Each side of a worm reducer's case is closed by one of these, which also carries a bearing of the slow shaft. The shaft leaves through one of them; the other is plugged. Both must be the same part. Datum: the joint face, on the shaft's axis, outwards positive; mm.
- Case: 186 bore; eight 3/8-16 threads on 206.4, first at 22.5°. The case is 216 wide, its edges rounded, and its foot lies 109 below the axis.
- Between case and joint face: a pack of polyester leaves, 0.5 thick at nominal sizes, laid with sealant. It seals the joint, and leaves are added or left out to set the bearings' end play.
- Bearing cup: 100 across, 18 long, its back at +20. The cage needs 90 diameter to +24.
- Seal or plug: 66.675 bore, at least 10 long, outside the cage's room.
- Shaft 50.8; it needs 100 free from +51 at the latest.
- Inside, the wheel's hub, 86 across, ends at −29.
- Load: 17 kN radial near the joint, 6 kN outwards.
- Oil bath inside, dust outside.
- 3,000 a year.

Both sides share one shape, so one iron pattern makes all 3,000. The cover is sand cast over a core, and spigot, joint face, bearing seat and seal bore are turned in one chucking, which keeps the shaft square to the case.

The plate is 209 mm square and 11.5 mm thick. Its 186 mm spigot, with 0.1 mm of play, takes the radial load, and eight screws share the 6 kN, under 0.8 kN each. Spot faces of 20 mm give their heads flat seats on the as-cast face.

The bearing seat is 99.96 mm for a press fit. It runs from a hub 14 mm inside the joint to a shoulder at 20 mm, so the radial load passes close to the plate. A boss, 115 mm wide above its middle and 122 mm wide below, surrounds it and ends at 35 mm, leaving an 11 mm long seal bore with a lead-in. A dish between hub and spigot takes out iron where nothing bears.

The part in build123d (millimetres):

```python
"""Output cover. Serves both sides: one takes the output seal, the other the bore plug."""

from build123d import *

INCH = 25.4
SCREW_CLEAR = 10.5
SPOT_D, SPOT_DEPTH = 20, 1.5
STOCK = 2.5  # on faces that are machined
DRAFT = 1
RIB_R, CAST_R, BLEND_R, ROOM_R = 3, 4, 5, 6
SPIGOT_L = 5
SPIGOT_PLAY = 0.04
COVER_PLAY = 0.1
EDGE_R = 8
OPENING_D = 186
END_CIRCLE = (4 * INCH, 4, 45)  # for other parts of the reducer; not used on this cover
OUT_BEARING = dict(bore=55, od=100, width=22.75, cone=21, cup=18, roller=10.6, rollers=20, angle=14.931, lean=13.149, apex=-154.252, reach=170.338)
CUP_GRIP = 0.04
OUT_SEAL = (2 * INCH, 2.625 * INCH, 8)
BORE_LEAD = (0.7, 1.2)
COVER_W, COVER_T, COVER_R, COVER_EDGE_R = 209, 11.5, 14, 2.5
COVER_CIRCLE = (8.125 * INCH, 8, 22.5)  # diameter, screws, first angle
BOSS_W, BOSS_R, BOSS_TOP = 115, 18, 35
BOSS_FOOT_W, BOSS_FOOT_R, BOSS_LEDGE = 122, 14, (-2, -9)  # the boss widens below its middle
COVER_HUB_D, COVER_HUB_Z, DISH_R, DISH_Z = 116, -14, 84, 2  # inside of the cover
OUT_CUP_Z, CAGE_ROOM = 20, (90, 4)


def outline(points):
    """A closed face in the active sketch; a point's third number rounds that corner."""
    with BuildSketch() as face:
        Polygon(*[p[:2] for p in points], align=None)
        for u, v, r in (p for p in points if len(p) == 3):
            fillet(face.vertices().sort_by_distance((u, v, 0))[0], r)
    return face.sketch


def turned(points):
    """The solid that a (radius, z) outline sweeps about Z."""
    with BuildPart() as body:
        with BuildSketch(Plane.XZ):
            add(outline(points))
        revolve(axis=Axis.Z)
    return body.part


def both_ends(points):
    return points + [(-p[0], *p[1:]) for p in reversed(points)]


COVER_SCREWS, END_SCREWS = [[(p.position.X, p.position.Y) for p in PolarLocations(d / 2, n, first)] for d, n, first in (COVER_CIRCLE, END_CIRCLE)]


def cover_casting():
    """Plate, bearing boss and spigot with their stock, parted at the back of the plate."""
    back, end, ring_r, hub = -SPIGOT_L - STOCK, COVER_HUB_Z - STOCK, OPENING_D / 2 + STOCK, COVER_HUB_D / 2 + STOCK
    cup, seal, top = OUT_BEARING["od"] / 2 - STOCK, OUT_SEAL[1] / 2 - STOCK, BOSS_TOP + STOCK
    boss = both_ends([(BOSS_FOOT_W / 2, -BOSS_W / 2, BOSS_FOOT_R), (BOSS_FOOT_W / 2, BOSS_LEDGE[1], ROOM_R),
                      (BOSS_W / 2, BOSS_LEDGE[0], EDGE_R), (BOSS_W / 2, BOSS_W / 2, BOSS_R)])
    inner_side = [(0, end), (hub, end), (hub + 1, back), (ring_r, back), (ring_r + 0.5, -STOCK, RIB_R),
                  (ring_r + BLEND_R, -STOCK), (ring_r + BLEND_R, 0), (0, 0)]
    dish = [(hub + 1, back), (hub + 2, DISH_Z, CAST_R), (DISH_R - 1, DISH_Z, CAST_R), (DISH_R, back)]
    bores = [(0, end), (cup, end), (cup - 1, OUT_CUP_Z - STOCK, CAST_R), (seal, OUT_CUP_Z - STOCK), (seal - 1, top), (0, top)]
    with BuildPart() as cover:
        with BuildSketch(Plane.XY.offset(-STOCK)):
            RectangleRounded(COVER_W, COVER_W, COVER_R)
        extrude(amount=COVER_T + STOCK, taper=DRAFT)
        fillet(cover.faces().sort_by(Axis.Z)[-1].edges(), COVER_EDGE_R)
        with BuildSketch(Plane.XY.offset(COVER_T)):
            add(outline(boss))
        extrude(amount=top - COVER_T, taper=DRAFT)
        fillet(cover.faces().filter_by(Plane.XY).sort_by(Axis.Z)[1].inner_wires()[0].edges(), BLEND_R)
        add(turned(inner_side))
        add(turned(dish), mode=Mode.SUBTRACT)
        add(turned(bores), mode=Mode.SUBTRACT)
    return cover.part


def spigot(bore, length, play=SPIGOT_PLAY):
    """The (radius, z) of a spigot from its end to its joint face at z = 0."""
    r = (bore - play) / 2
    return [(r - 1, -length), (r, 1 - length), (r, 0)]


def cover_bores():
    """The (radius, z) of bearing seat, room for the cage and seal bore."""
    cup, seal, cage, step = (OUT_BEARING["od"] - CUP_GRIP) / 2, OUT_SEAL[1] / 2, CAGE_ROOM[0] / 2, OUT_CUP_Z + CAGE_ROOM[1]
    return [(cup + 1, COVER_HUB_Z), (cup, COVER_HUB_Z + 1), (cup, OUT_CUP_Z), (cage, OUT_CUP_Z), (cage, step), (seal, step)]


def cover_hub():
    r = COVER_HUB_D / 2
    return [(r - 1, COVER_HUB_Z), (r, COVER_HUB_Z + 1), (r, -SPIGOT_L)]


seal = OUT_SEAL[1] / 2
machined = [*cover_hub(), *spigot(OPENING_D, SPIGOT_L, COVER_PLAY), (COVER_W, 0), (COVER_W, BOSS_TOP),
            (seal + BORE_LEAD[0], BOSS_TOP), (seal, BOSS_TOP - BORE_LEAD[1]), *reversed(cover_bores())]
with BuildPart() as cover:
    add(cover_casting())
    add(turned(machined), mode=Mode.INTERSECT)
    with Locations((0, 0, COVER_T)), Locations(*COVER_SCREWS):
        CounterBoreHole(SCREW_CLEAR / 2, SPOT_D / 2, SPOT_DEPTH)

result = cover.part
```
